- Part of a slipping brake on a robot motor's shaft. A star of blackened C45 steel, not hardened, is squeezed between two of these; a third backs the spring.
- Only the star may slip. The washers must turn with the shaft, so that neither spring nor nut is dragged round.
- Shaft: Ø17, with a flat 7.7 mm from its centre.
- Wave spring: 17 inside, 24 outside, up to 210 N.
- Star: bore 17.2, flat faces out to Ø34.
- Slip torque in the largest joint: 0.8 N m, shared by two faces. It slips only in emergencies.
- The stack has 1 mm of length for each washer.
- Dry, indoors, in a closed housing.
- 54,000 a year.

Bronze against C45 steel slips without seizing, which a steel washer would risk when dry. The washer is Ø24 to match the spring, so the rubbing face runs from Ø17.2 to Ø24. Its area is 220 mm², and 210 N presses it with about 1 MPa.

At a mean radius of 10.3 mm two faces need a friction of 0.8 / (2 × 210 × 0.0103) = 0.18. That is plausible for this pair. The nut is adjusted on the bench to hit the torque.

The hole is a Ø17.2 circle cut off by a flat 7.75 mm from the centre, 0.05 off the shaft's own. Each washer passes on 0.4 N m there, about 110 N at the flat's end, 3.6 mm from its middle. Sheet 1 mm thick bears that.

At 54,000 a year a compound die blanks and pierces it in one stroke. Tumbling takes off the burr that would score the star.

CAD program (FreeCAD, mm):

```python
"""Friction washer."""

import FreeCAD as App
import Part
from FreeCAD import Vector

BRAKE_SEAT = 17
BRAKE_FLAT = 7.7
WASHER_D = 24
WASHER_T = 1


def make_friction_washer():
    """Keyed by the shaft's flat, so that only the star slips, and neither spring nor nut is turned."""
    hole = Part.makeCylinder(BRAKE_SEAT / 2 + 0.1, WASHER_T)
    hole = hole.common(
        Part.makeBox(
            WASHER_D + BRAKE_FLAT + 0.05, 2 * WASHER_D, WASHER_T,
            Vector(-WASHER_D, -WASHER_D, 0),
        )
    )
    washer = Part.makeCylinder(WASHER_D / 2, WASHER_T)
    return washer.cut(hole)


result = make_friction_washer()
Part.show(result)
```
